Each terminal of a 630 A switch clamps two cable lugs, or one bar up to 12 mm thick, onto a copper pad 8 mm thick, using an M10 x 25 bolt with a 2.5 mm washer that is tightened to 50 N m from the front; this part is the thread that receives it. It sits behind the pad, whose hole is 14 mm in diameter, in a plastic socket on the same axis, 19.4 mm across flats and 7.2 mm deep from the pad's rear face, with free room for the bolt beyond. At least 10 mm of thread must engage under the thickest bar, in panels from -25 to 70 °C, and 160,000 are needed a year.

Under a 12 mm bar the bolt reaches only 25 - 2.5 - 12 = 10.5 mm past the pad's front face. A plain nut behind the 8 mm pad would catch 2.5 mm of it. This nut therefore has a spigot, 13.8 mm in diameter and 7.5 mm long, that carries the thread up through the pad. It ends 0.5 mm below the front face, so the lug is clamped on copper and not on steel, and 10 mm of thread engages.

At 50 N m the bolt pulls with about 50 / (0.2 x 0.010) = 25 kN. If the spigot took all of that, it would see 25,000 / (0.785 x (13.8² - 10²)) = 350 MPa, so the steel is quenched and tempered to class 10.

The hexagon is 19 mm across flats and 7 mm high. Hexagon and spigot share one axis, which suits cold heading. The M10 thread runs right through, because a thin lug lets the bolt out at the back. Zinc plating protects it.

The model, in CadQuery:

```python
"""Terminal nut. Its spigot carries the M10 thread up through the pad, and keeps nut and holder in line with the hole."""

import math
import cadquery as cq

PLAY = 0.2
TERMINAL_BOLT = (10, 25, 16, 6.5)
PAD_HOLE, NUT_AF, NUT_H, SPIGOT_H = 14, 19, 7, 7.5

nut = (
    cq.Workplane("XY")
    .polygon(6, NUT_AF / math.cos(math.pi / 6))
    .extrude(NUT_H)
    .faces(">Z")
    .workplane()
    .circle((PAD_HOLE - PLAY) / 2)
    .extrude(SPIGOT_H)
    .faces(">Z")
    .workplane()
    .hole(TERMINAL_BOLT[0])
)

result = nut
```
